Between a reducer's gear housing and its motor sits this piece, which also carries the input bearing. Distances run back from the housing's rear face. The housing offers a 45 H7 bore, free for 3.3 mm, four M4 threads on a 52 mm circle and a 3 mm dowel standing out 4 mm, 22.5 degrees counter-clockwise from one thread as seen from behind.

The motor's IEC 63 B14 face lies at 27.5 mm: 60 j6 spigot, four M5 threads on a 75 mm circle. A sealed bearing, 20 x 32 x 7 mm, sits from 0.5 to 7.5 and must follow a motor shaft 0.04 mm off centre without letting grease past. A 32 mm clamp collar, chamfered 1 mm, turns from 10 to 20; its screw, 11.5 mm off the axis at 15, swings its head round a 35.2 mm circle and must be reached with the motor on. Torque is 1.4 N m, 2.6 in a stop. Room: 85 mm square; 1,500 a year.

The torque is small and the piece bulky, so I use 6061-T6, turned from a sawn slice and milled square. A 62 mm neck leads to a plate 74 mm square and 6 mm thick, with corners turned to 89 mm. The 5.5 mm motor holes keep over 4 mm of metal at the corners.

The bearing's seat is 32.08 mm, so the bearing floats 0.04 mm each way in an O-ring, which also seals it. A lip in front and a snap-ring groove behind leave it 0.2 mm of axial float each way.

The case screws go in from the floor of the motor's recess, their heads sunk 4.5 mm, so the motor seats over them. From 10.6 mm back the bore opens to 38 mm, 3 mm clear of the collar's full diameter and 1.4 mm clear of its screw's head. An M8 x 1 hole through the neck's side points at the clamp screw; its spot face seats a plug.

The part in build123d (millimetres):

```python
"""Motor adapter. z = 0 is the face on the housing; z points into the housing, so distances back from that face are negative."""

import math
from build123d import *

BODY_D = 62
PILOT_D = 45  # H7 bore in each end of the housing
PILOT_FIT = 0.04  # play of the adapter's pilot in the housing, H7/f7
EDGE = 0.4  # chamfer of outside edges
LEAD = 0.5  # chamfer of the input bearing's seat
BREAK = 0.3  # chamfer of small edges and of the mouths of holes
BOLT_CIRCLE = 52
BOLTS = 4
DRILL_POINT = 140  # blind holes end in a carbide drill's point
SEAL_GROOVE_W, SEAL_GROOVE_DEPTH = 1.3, 0.8
SEAL_LEAD_L = 0.5
PILOT_GROOVE_D = PILOT_D - 2 * SEAL_GROOVE_DEPTH
REAR_GROOVE_AT = SEAL_LEAD_L
SCREW_CLEAR = 4.5
SINK_DEPTH = 4.5  # counterbores of the case screws
INNER_SINK_D = 7.5
DOWEL_L = 10
DOWEL_IN = 6  # pressed so far into the housing
DOWEL_CLEAR = 3.2  # the dowel's hole in the adapter, which the pilot centres
DOWEL_SPARE = 1  # the holes are this much deeper than the dowel goes
DOWEL_CLEAR_L = DOWEL_L - DOWEL_IN + DOWEL_SPARE
DOWEL_ANGLE = 22.5  # from a case screw, counter-clockwise as seen from behind
IN_OD = 32
IN_W = 7
IN_SEAT = IN_OD + 0.08  # the input bearing floats in its O-ring, and follows a motor shaft that lies 0.04 off centre
IN_FLOAT = 0.2  # and by this each way along the axis
RIM_T = 10.5
MOUNT_ANGLE = 45
HOUSING_L = 54
ADAPTER_PILOT_L = 3.2
BORE_CLIP = dict(groove=33, slot=1.6, t=1.5, back=2.3, gap=7)  # flat ring SB 32, without lugs
NECK_L = 21.5
NECK_FILLET = 2.5
PLATE_T = 6
PLATE_W = 74
PLATE_D = 89  # over the turned corners
ADAPTER_L = NECK_L + PLATE_T
MOTOR_CIRCLE = 75  # IEC 63 B14
MOTOR_HOLE = 5.5
MOTOR_FIT = 0.02  # play of the motor's j6 spigot in its G7 recess
MOTOR_PILOT_D = 60 + MOTOR_FIT  # IEC 63 B14
MOTOR_PILOT_L = 3
LIP_BORE = 29.5
SEAT_AT = 0.5  # the input bearing's front face
LIP_AT = SEAT_AT - IN_FLOAT
BORE_CLIP_AT = SEAT_AT + IN_W + IN_FLOAT
SEAT_GROOVE_D = IN_OD + 2 * SEAL_GROOVE_DEPTH
SEAT_GROOVE_AT = SEAT_AT + (IN_W - SEAL_GROOVE_W) / 2
ROOM_AT = 10.6  # the room for the clamp begins here
ROOM_D = 38
PLUG_D = 8
ACCESS_L = 15  # tapped right through to the room for the clamp
ACCESS_SPOT_D = 12.5
ACCESS_SPOT_AT = 25.5  # from the axis
HUB_NOSE = 3  # ahead of the bearing
HUB_SHOULDER_T = 1.5
HUB_STEP_L = 1
TAIL_AT = HUB_NOSE + IN_W + HUB_SHOULDER_T + HUB_STEP_L
COLLAR_W = 10
COLLAR_AT = TAIL_AT + COLLAR_W / 2
CLAMP_OFFSET = 11.5  # the screw from the axis
HOUSING_Z = -RIM_T
ADAPTER_Z = HOUSING_Z - HOUSING_L
HUB_Z = ADAPTER_Z - SEAT_AT + HUB_NOSE
COLLAR_Z = HUB_Z - COLLAR_AT
ACCESS_AT = ADAPTER_Z - COLLAR_Z
UP = (Align.CENTER, Align.CENTER, Align.MIN)


def polar(radius, angle):
    return radius * math.cos(math.radians(angle)), radius * math.sin(math.radians(angle))


def half_section(*corners):
    """The sketch of a turned piece, through corners (diameter, z)."""
    with BuildSketch(Plane.XZ) as section:
        with BuildLine():
            Polyline([(d / 2, z) for d, z in corners], close=True)
        make_face()
    return section.sketch


def rims(piece, *circles):
    """The round edges of a piece that have these (diameter, z)."""
    rounds = piece.edges().filter_by(GeomType.CIRCLE)
    return [e for e in rounds if any(abs(2 * e.radius - d) < 1e-4 and abs(e.arc_center.Z - z) < 1e-4 for d, z in circles)]


def point_length(d):
    return d / 2 / math.tan(math.radians(DRILL_POINT / 2))


def blind_hole(d, depth, core=None, drilled=None, mouth=BREAK):
    """The room of a blind hole below z = 0, with its chamfer and the drill's point; a tapped or reamed one has a deeper core."""
    steps = [(d, -depth), (core, -depth), (core, -drilled)] if core else [(d, -depth)]
    last_d, last_z = steps[-1]
    with BuildPart() as hole:
        revolve(half_section((0, 0), (d + 2 * mouth, 0), (d, -mouth), *steps, (0, last_z - point_length(last_d))), Axis.Z)
    return hole.part


def groove(inner, outer, z, width):
    """The section of a groove from z upward."""
    return half_section((inner, z), (outer, z), (outer, z + width), (inner, z + width))


pilot, floor = PILOT_D - PILOT_FIT, MOTOR_PILOT_L - ADAPTER_L
with BuildPart() as adapter:
    outside = [(pilot, ADAPTER_PILOT_L), (pilot, 0), (BODY_D, 0), (BODY_D, -NECK_L), (PLATE_D, -NECK_L), (PLATE_D, -ADAPTER_L)]
    room = [(MOTOR_PILOT_D, -ADAPTER_L), (MOTOR_PILOT_D, floor), (ROOM_D, floor), (ROOM_D, -ROOM_AT), (IN_SEAT, -ROOM_AT)]
    revolve(half_section(*outside, *room, (IN_SEAT, -LIP_AT), (LIP_BORE, -LIP_AT), (LIP_BORE, ADAPTER_PILOT_L)), Axis.Z)
    fillet(rims(adapter, (BODY_D, -NECK_L)), NECK_FILLET)
    chamfer(rims(adapter, (BODY_D, 0), (MOTOR_PILOT_D, -ADAPTER_L), (ROOM_D, floor)), EDGE)
    chamfer(rims(adapter, (pilot, ADAPTER_PILOT_L)), BREAK)
    chamfer(rims(adapter, (IN_SEAT, -ROOM_AT)), LEAD)
    revolve(groove(PILOT_GROOVE_D, PILOT_D, REAR_GROOVE_AT, SEAL_GROOVE_W), Axis.Z, mode=Mode.SUBTRACT)
    revolve(groove(IN_OD, SEAT_GROOVE_D, -SEAT_GROOVE_AT - SEAL_GROOVE_W, SEAL_GROOVE_W), Axis.Z, mode=Mode.SUBTRACT)
    revolve(groove(IN_OD, BORE_CLIP["groove"], -BORE_CLIP_AT - BORE_CLIP["slot"], BORE_CLIP["slot"]), Axis.Z, mode=Mode.SUBTRACT)
    with BuildSketch():
        Rectangle(PLATE_W, PLATE_W)
    extrude(amount=ADAPTER_L, both=True, mode=Mode.INTERSECT)
    plate_faces = adapter.faces().filter_by(Plane.XY).filter_by(lambda face: face.bounding_box().size.X > BODY_D + EDGE)
    chamfer([edge for face in plate_faces for edge in face.outer_wire().edges()], EDGE)
    with PolarLocations(MOTOR_CIRCLE / 2, BOLTS, MOUNT_ANGLE):
        Hole(MOTOR_HOLE / 2)
    chamfer(rims(adapter, (MOTOR_HOLE, -NECK_L), (MOTOR_HOLE, -ADAPTER_L)), BREAK)
    with Locations(Location((0, 0, floor), (180, 0, 0))):
        with PolarLocations(BOLT_CIRCLE / 2, BOLTS):
            CounterBoreHole(SCREW_CLEAR / 2, INNER_SINK_D / 2, SINK_DEPTH)
    with Locations(polar(BOLT_CIRCLE / 2, -DOWEL_ANGLE)):
        add(blind_hole(DOWEL_CLEAR, DOWEL_CLEAR_L), mode=Mode.SUBTRACT)
    with Locations(Plane((-ACCESS_SPOT_AT, -CLAMP_OFFSET, -ACCESS_AT), z_dir=(-1, 0, 0))):  # the key's way to the clamp screw
        Cylinder(ACCESS_SPOT_D / 2, PLATE_W / 2, align=UP, mode=Mode.SUBTRACT)
        CounterSinkHole(PLUG_D / 2, PLUG_D / 2 + BREAK, ACCESS_L, 90)

result = adapter.part
```
